- Closes the belt drive on either flank of a robot's wrist housing. Two per arm, 800 a year, one shape for both flanks.
- Datum: the wrist axis where it meets the housing's flat joint face; x runs rearward.
- Housing outline: R62 round the datum, flanks at y ±62, swelling to ±70 from x 335 to the end at x 422. Its rim is 10 wide, 12 at the swelling.
- M4 threads, 8.5 deep, at (-57, 0), (0, ±57), (118, ±57), (277, ±58) and (361, ±63).
- Pulleys stand up to 14 above the joint face at x 0, 165 or 260, within 31 of the centre line.
- Customers' cable holders need M5 threads at x 39 and 89, y ±50, 15 above the joint face.
- Dust, coolant splashes and knocks; IP54 with sealant on the joint.

The cover has to clear 14 mm of pulley, keep splashes out and take knocks. At 800 a year I sand-cast it in A356, face down, and machine only the joint face, holes, threads and the seats round the M5 threads.

It is 21 mm high with a 5 mm crown, which leaves 2 mm over the pulleys. The outline follows the housing for the first 4 mm, then slopes inward by 24 mm. That draws easily from the sand and leaves no square edge to catch.

The nine screws sit in 11 mm counterbores with 3 mm of metal under their heads. Each counterbore would break through the sloping wall into the belt room, so a 17 mm boss closes round it with 3 mm of wall. The four M5 threads are blind, with metal left below them for the same reason. The pattern is symmetrical about the centre line, so one casting fits both flanks.

The slope rises past 15 mm only 3.6 mm inward of each M5 thread's centre. Left as cast, it would stand 1 mm proud under the edge of a 10 mm washer, and no cable holder would sit flat. So one run of a 20 mm cutter along each side, in the set-up that cuts the threads, mills both seats flat at 15 mm. It reaches in to y ±43, which leaves 3 mm of metal over the belt room. Its edge is straight from 10 mm ahead of the front thread to 10 mm behind the rear one, so a 14 mm bar across both lies flat too. The M5 bosses are cast 2 mm higher for the cutter to clean up.

Straight bosses inside would stand about 7 mm deep in the sand and tear it. They have 2° of draft, widening from the joint face upward, so that the 3 mm of wall stays.

The part in build123d (millimetres):

```python
"""Wrist cover."""

import functools
import math
from dataclasses import dataclass
from build123d import *

STOCK = 3  # a facing cut clears twice this; the cover's joint face carries 2 to machine off
PITCH = {2: 0.4, 3: 0.5, 4: 0.7, 5: 0.8, 6: 1, 8: 1.25, 10: 1.5, 12: 1.75, 14: 2}
CLEAR = {2: 2.4, 3: 3.4, 4: 4.5, 5: 5.5, 6: 6.6, 8: 9, 10: 11, 12: 13.5, 14: 15.5}
POINT = 140
MOUTH = 0.5  # the countersink of a hole that stays open to the hand


def upward(z, x=0, y=0):
    return Plane((x, y, z), (1, 0, 0), (0, 0, 1))


def downward(z, x=0, y=0):
    return Plane((x, y, z), (1, 0, 0), (0, 0, -1))


def tapered_rod(plane, d, start, end, taper):
    """A rod this wide at its start, which widens toward its end by so many degrees a side."""
    return turned([(0, start), (d / 2, start), (d / 2 + (end - start) * math.tan(math.radians(taper)), end), (0, end)], plane)


def turned(profile, plane=Plane.XY):
    """A profile of corners (radius, height) or (radius, height, blend) revolved about the plane's normal."""
    section = rounded(profile, Plane.XZ) if any(p[2:] for p in profile) else Face(Wire.make_polygon([(r, 0, z) for r, z in profile]))
    return Solid.revolve(section, 360, Axis.Z).moved(plane.location)


def rounded(points, plane=Plane.XY):
    """A face through corners (u, v) or (u, v, radius)."""
    with BuildSketch() as sketch:
        Polygon(*[p[:2] for p in points], align=None)
        for p in points:
            if len(p) == 3:
                fillet(sketch.vertices().sort_by_distance((p[0], p[1], 0))[0], p[2])
    face = sketch.face()
    return (face if face.normal_at().Z > 0 else -face).moved(plane.location)


@dataclass(frozen=True, eq=False)
class Flat:
    """A pad faced down to its plane, over this width and height."""
    name: str
    plane: Plane
    width: float
    height: float
    stock: float = 2 * STOCK

    def solids(self):
        return [Solid.make_box(self.width, self.height, self.stock, self.plane.shift_origin(self.plane.from_local_coords((-self.width / 2, -self.height / 2))))]


@dataclass(frozen=True, eq=False)
class Pocket:
    name: str
    plane: Plane
    outline: tuple
    depth: float

    def solids(self):
        return [Solid.extrude(rounded(self.outline, self.plane), self.plane.z_dir * -self.depth)]


@dataclass(frozen=True, eq=False)
class Holes:
    """A pattern of holes. A thread has a pitch and is drawn at its major diameter; seat: (across, height) of a spot face or counterbore above the plane."""
    name: str
    plane: Plane
    points: tuple
    d: float
    depth: float
    pitch: float = 0
    blind: bool = False
    seat: tuple = ()
    reamed: bool = False
    above: float = 0  # metal that stands above the plane
    point: float = POINT
    sunk: float = 0  # a countersink, this wide and deep

    @property
    def drill(self):
        return round((self.d - self.pitch) * 20) / 20 if self.pitch else self.d

    @property
    def drilled(self):
        return self.depth + 2.5 * self.pitch * self.blind

    def planes(self):
        return [self.plane.shift_origin(self.plane.from_local_coords(p)) for p in self.points]

    def places(self, lift=0):
        return [p.offset(lift).location for p in self.planes()]

    def solids(self):
        r, core = self.d / 2, self.drill / 2
        tip = core / math.tan(math.radians(self.point / 2))
        top = [(0, self.seat[1]), (self.seat[0] / 2, self.seat[1]), (self.seat[0] / 2, 0), (r, 0)] if self.seat else [(0, self.above), (r, self.above)]
        if self.sunk:
            top[-1:] = (r + self.sunk, 0), (r, -self.sunk)
        tail = [(core, -self.depth), (core, -self.drilled)] if self.pitch and self.blind else []
        profile = [*top, (r, -self.depth), *tail, (0, -self.drilled - tip * self.blind)]
        return [turned(profile, p) for p in self.planes()]

    def threads(self):
        return [{"male": False, "d": self.d, "pitch": self.pitch, "from": list(p.origin), "to": list(p.offset(-self.depth).origin)} for p in self.planes() if self.pitch]


def tapped(name, plane, points, size, depth, blind=True, **more):
    return Holes(name, plane, tuple(points), size, depth, more.pop("pitch", PITCH[size]), blind, **more)


def cleared(name, plane, points, size, depth, **more):
    return Holes(name, plane, tuple(points), CLEAR[size], depth, **more)


def machine(*cuts):
    """Takes the features out of the part that is being built."""
    for cut in cuts:
        add(cut.solids(), mode=Mode.SUBTRACT)


WRIST_R = 62
WRIST_RIM = 10
COVER_END = 422
COVER_MIDDLE, COVER_LONG = (COVER_END - WRIST_R) / 2, COVER_END + WRIST_R
COVER_SCREWS = ((-57, 0), *[(x, side * z) for x, z in ((0, 57), (118, 57), (277, 58), (361, 63)) for side in (1, -1)])


def wrist_outline(inset, flank=0):
    """The side view of the housing and its covers; flank: how much the swelling at the rear is flattened."""
    r, swell, end = WRIST_R - inset, WRIST_R + 8 - inset - flank, COVER_END - inset
    return ((-r, -r, r - 0.5), (268, -r, 200), (335, -swell, 100), (end, -swell, swell - 10 + inset / 5), (end, swell, swell - 10 + inset / 5), (335, swell, 100), (268, r, 200), (-r, r, r - 0.5))


COVER_RIM, COVER_HIGH, COVER_WALL, COVER_SLOPE = 4, 21, 5, 24
COVER_BOSSES, COVER_BOSS_HIGH = [(x, y) for x in (39, 89) for y in (-50, 50)], 15
COVER_SEAT, COVER_SEAT_WALL = 11, 3  # the screws' counterbores, and the metal between them and the belt room
COVER_BOSS_STOCK, COVER_DRAFT = 2, 2  # what the M5 bosses carry to mill off, and the degrees of draft on the bosses inside
COVER_HOLES = cleared("cover screws", upward(3), COVER_SCREWS, 4, 3, seat=(COVER_SEAT, 10))
COVER_BOSS_TAPS = tapped("accessory bosses", upward(COVER_BOSS_HIGH), COVER_BOSSES, 5, 6, sunk=MOUTH)
# One run of a 20 mm cutter along each side takes the slope and both bosses down to the seats' height
COVER_FLATS = [Pocket("accessory seats", upward(COVER_BOSS_HIGH + STOCK), ((18, side * 43, 10.5), (110, side * 43, 10.5), (110, side * 64), (18, side * 64)), STOCK) for side in (1, -1)]
COVER_CUTS = (
    Flat("joint face", downward(0, COVER_MIDDLE), COVER_LONG + 18, 150),
    COVER_HOLES,
    *COVER_FLATS,
    COVER_BOSS_TAPS,
)


@functools.cache
def cover_skin():
    with BuildPart() as part:
        levels = ((0.2, 0, -2), (0, 0, 0), (0.2, 0, COVER_RIM), (COVER_SLOPE, 6, COVER_HIGH))
        loft([rounded(wrist_outline(inset, flank), upward(z)) for inset, flank, z in levels], ruled=True)
        cast_high = COVER_BOSS_HIGH + COVER_BOSS_STOCK
        add([turned([(0, COVER_RIM), (6.5, COVER_RIM), (5.5, cast_high), (0, cast_high)], upward(0, x, y)) for x, y in COVER_BOSSES])
    return part.part


@functools.cache
def cover_room():
    with BuildPart() as part:
        levels = ((WRIST_RIM - 1.5, 0, -3), (WRIST_RIM - 1, 0, 3), (COVER_SLOPE + 1.5, 6, COVER_HIGH - COVER_WALL))
        loft([rounded(wrist_outline(inset, flank), upward(z)) for inset, flank, z in levels], ruled=True)
        add([tapered_rod(upward(0, *p), COVER_SEAT + 2 * COVER_SEAT_WALL, -2, COVER_HIGH, COVER_DRAFT) for p in COVER_SCREWS], mode=Mode.SUBTRACT)
        add([tapered_rod(upward(0, *p), 10, 2, COVER_HIGH, COVER_DRAFT) for p in COVER_BOSSES], mode=Mode.SUBTRACT)  # metal under the blind threads
    return part.part


skin = cover_skin()
room = cover_room()
cuts = COVER_CUTS

with BuildPart() as part:
    add(skin)
    add(room, mode=Mode.SUBTRACT)
    machine(*cuts)

result = part.part
```
